We need a bush to guide a ground 7.85 mm steel stem where it leaves an air cylinder, over 8 mm strokes and five million cycles. It goes into an 11.4 mm hole in the aluminium floor, 7 mm deep, whose mouth tapers out to 12.2 mm; the inner 2.5 mm belongs to an O-ring 7.5 x 2. Air at 7 bar behind that ring pushes the bush outward with 38 N. A steel ring lies across the mouth, with a recess 19 mm in diameter and 1.6 mm deep facing the bush. A breather hole in that recess, whose near edge is 7.25 mm from the axis, must stay open.

Acetal slides well on ground steel, and turning outside and bore in one chucking keeps them concentric.

The 11.48 mm outside is pressed into the 11.4 mm hole. This closes the 8 mm bore by about 0.08 mm, to 7.92 mm, and leaves 0.07 mm of play on the stem. The pressed part is 4.5 mm long and stops where the O-ring's space begins, so it also forms one wall of that space.

The press fit isn't trusted with the 38 N alone. A flange 13.5 mm in diameter and 1.5 mm thick sits on the floor beyond the taper and lies in the steel ring's recess with 0.1 mm to spare, so the ring stops it. The flange's edge is 6.75 mm from the axis, 0.5 mm short of the breather.

CAD program (build123d, mm):

```python
"""Guide bush."""

from build123d import *

BUSH_D, BUSH_L, BUSH_FLANGE_D, BUSH_FLANGE, BUSH_BORE = 11.48, 4.5, 13.5, 1.5, 8  # pressed in, the bore closes by 0.08
CUT = Mode.SUBTRACT


def disc(d, z0, z1, mode=Mode.ADD):
    """A round step or bore from z0 to z1."""
    with Locations((0, 0, (z0 + z1) / 2)):
        Cylinder(d / 2, abs(z1 - z0), mode=mode)


with BuildPart() as bush:
    disc(BUSH_FLANGE_D, -BUSH_FLANGE, 0)
    disc(BUSH_D, 0, BUSH_L)
    disc(BUSH_BORE, -BUSH_FLANGE, BUSH_L, CUT)

result = bush.part
```
